We need the outer skirt that keeps trolleys and shoes off the low front of a driverless pallet truck. Measure from the steering axis, centre line and floor.

- Base plate, 43 to 55 high: edge corners at 342 ahead/203 out, 280/258 and 96/302, then straight back.
- Four tabs on it, 36 wide and 8 thick, are welded to the skirt's inside: two end 346 ahead, at 178 out; two end 312 out, at 35 ahead.
- A closing sheet meets the top edge: 88 high across the nose, 105 at the corners, climbing to 161 between 207 and 149 ahead.
- Camera face 345 ahead, with 12 mm lenses at 82, 102 and 134 right, 72 high.
- The rear posts start 149 behind the axis, 315 out. They rise 120 on parallel links 200 long, which carry them 9 further back at half lift.

The truck may be 700 wide. It crosses 5 mm steps. Indoors, wet mopping. 120 a year.

Knocks and shoes call for something that dents rather than cracks and can be straightened, so I take 3 mm mild steel, laser cut and bent, then painted with its welded neighbours.

One strip goes round the whole nose. All six bend lines are vertical and turn the same way, about 47, 29 and 14 degrees a side. That adds up to the quarter turn from nose to flank without a tight corner. The outside comes to 630 wide.

The top edge follows the closing sheet, so the seam can be welded along it. The lower edge drops from 50 at the nose to 29 at the flanks and rises to 44 at their rear ends, low enough to keep a shoe out and still well over a 5 mm step. The flanks end 121 behind the axis, 28 mm short of the posts when these are right down or right up. Flanks that ran to 3 mm from the posts would make a finger trap: the gap would open to 12 mm at half lift and close to 3 again. Now it opens to 37 and closes to 28, which is the 25 mm that spares a finger and 3 for the tolerance of the welded frames. The closing sheet must end with the flanks, so I ask its designer to stop it at 121 behind the axis too, 25 mm sooner than the 3 mm gap would have it.

The camera looks through a 76 x 20 window, which leaves 6 mm beside the outer lenses and 4 above and below. Free edges are broken 0.3 by brushing the flat blank, because people touch them.

The model, in FreeCAD:

```python
"""Bumper. x runs rearward from a datum 255 behind the steering axis (the axis is at x = -255), y to the right from the centre line, z up from the floor."""

import FreeCAD as App
import Part
from FreeCAD import Vector
from math import degrees, tan

EDGE = 0.3  # cut edges that a hand meets are broken so far, by brushing the flat blank
HALF, BUMPER_T = 315, 3
BUMPER_PLAN = [(-604, 210), (-541, 268), (-351, HALF), (-134, HALF)]  # ends 28 short of the rear posts, which spares a finger as they rise and sink
BELT_Z = 88
LEDGE_Z = 105
FLANK_Z = 161
RISE_X = (-462, -404)
LEDGE_X = -586
CAMERA_Y = 108
CAMERA_Z = 72


def y_at(line, x):
    """Where a run of plan points crosses x."""
    (x0, y0), (x1, y1) = next(((a, b) for a, b in zip(line, line[1:]) if x <= b[0]), line[-2:])
    return y0 + (y1 - y0) * (x - x0) / (x1 - x0)


def flipped(facet):
    """The same facet on the other side."""
    return [(x, -y, z) for x, y, z in facet]


def polygon_face(points):
    """A flat face with these corners."""
    return Part.Face(Part.makePolygon(points + points[:1]))


def folded(t, facets, bends, edge):
    """A bent sheet of thickness t. facets: the corners of each flat on the sheet's outer side, the first one
    anticlockwise seen from outside; bends: the pairs of facets that a bend joins, each starting from one named before.
    All bends fold away from the outer side, with an inner radius of t. Free edges are broken by edge."""
    radius = t
    corners = {name: [Vector(*p) for p in points] for name, points in facets.items()}

    def sides(name):
        return list(zip(corners[name], corners[name][1:] + corners[name][:1]))

    def normal(name):
        return sum((p.cross(q) for p, q in sides(name)), Vector()).normalize()

    def meeting(a, b):
        """The sides of two facets that lie on one line, and whether they run the same way."""
        for i, (p, q) in enumerate(sides(a)):
            way = (q - p).normalize()
            for j, (r, s) in enumerate(sides(b)):
                low, high = sorted(((r - p).dot(way), (s - p).dot(way)))
                if max((r - p).cross(way).Length, (s - p).cross(way).Length) < 0.01 and min(high, (q - p).Length) - max(low, 0) > 1:
                    return i, j, (s - r).dot(way) > 0

    back = {name: [0] * len(points) for name, points in corners.items()}
    joints = []
    for a, b in bends:
        if meeting(a, b)[2]:
            corners[b].reverse()
        i, j, _ = meeting(a, b)
        angle = normal(a).getAngle(normal(b))
        back[a][i] = back[b][j] = (radius + t) * tan(angle / 2)
        joints.append((a, i, b, j, angle))

    flats, solids = {}, []
    for a in facets:
        n = normal(a)
        inward = [n.cross(q - p).normalize() for p, q in sides(a)]
        flats[a] = []
        for k, p in enumerate(corners[a]):
            u, v, c = inward[k - 1], inward[k], inward[k - 1].dot(inward[k])
            d, e = back[a][k - 1], back[a][k]
            flats[a].append(p + (u * (d - c * e) + v * (e - c * d)) * (1 / (1 - c * c)))
        flat = polygon_face(flats[a]).extrude(n * -t)
        free = [(p + q) * 0.5 for p, q, d in zip(flats[a], flats[a][1:] + flats[a][:1], back[a]) if not d]
        rims = [min(flat.Edges, key=lambda rim: rim.CenterOfMass.distanceToPoint(middle - n * depth))
                for middle in free for depth in (0, t)]
        solids.append(flat.makeChamfer(edge, rims))

    for a, i, b, j, angle in joints:
        start, end, n = flats[a][i], flats[a][(i + 1) % len(flats[a])], normal(a)
        way = (end - start).normalize()
        low, high = [(flats[b][k % len(flats[b])] - start).dot(way) for k in (j + 1, j)]
        p, q = start + way * max(low, 0), start + way * min(high, (end - start).Length)
        section = polygon_face([p, q, q - n * t, p - n * t])
        solids.append(section.revolve(p - n * (radius + t), way, degrees(angle)))
    return solids[0].fuse(solids[1:]).removeSplitter()


def wall(a, b, low, high):
    """An upright facet from plan point a to b."""
    return [(*a, low), (*b, low), (*b, high), (*a, high)]


def on(x, z):
    """The point of the bumper's plan at x, at height z."""
    return (x, y_at(BUMPER_PLAN, x), z)


nose, corner, knee, end = BUMPER_PLAN
facets = {"front": wall(nose, (nose[0], -nose[1]), 50, BELT_Z),
          "corner": [(*nose, 50), (*corner, 48), (*corner, LEDGE_Z), on(LEDGE_X, LEDGE_Z), (*nose, BELT_Z)],
          "flare": [(*corner, 48), (*knee, 29), (*knee, FLANK_Z), on(RISE_X[1], FLANK_Z), on(RISE_X[0], LEDGE_Z), (*corner, LEDGE_Z)],
          "flank": [(*knee, 29), on(-253, 29), (*end, 44), (*end, FLANK_Z), (*knee, FLANK_Z)]}
facets.update({f"left {name}": flipped(facets[name]) for name in ("corner", "flare", "flank")})
bends = [("front", "corner"), ("corner", "flare"), ("flare", "flank"), ("front", "left corner"), ("left corner", "left flare"), ("left flare", "left flank")]
part = folded(BUMPER_T, facets, bends, EDGE)

# camera window
window = Part.makeBox(BUMPER_T, 76, 20, Vector(nose[0], CAMERA_Y - 76 / 2, CAMERA_Z - 20 / 2))
window = window.makeFillet(2, [e for e in window.Edges if e.BoundBox.XLength > 1])
part = part.cut(window)
rims = [e for e in part.Edges
        if abs(e.CenterOfMass.y - CAMERA_Y) < 76 / 2 + 1
        and abs(e.CenterOfMass.z - CAMERA_Z) < 20 / 2 + 1
        and min(abs(e.CenterOfMass.x - x) for x in (nose[0], nose[0] + BUMPER_T)) < 0.01]
part = part.makeChamfer(EDGE, rims)

result = part
Part.show(result)
```
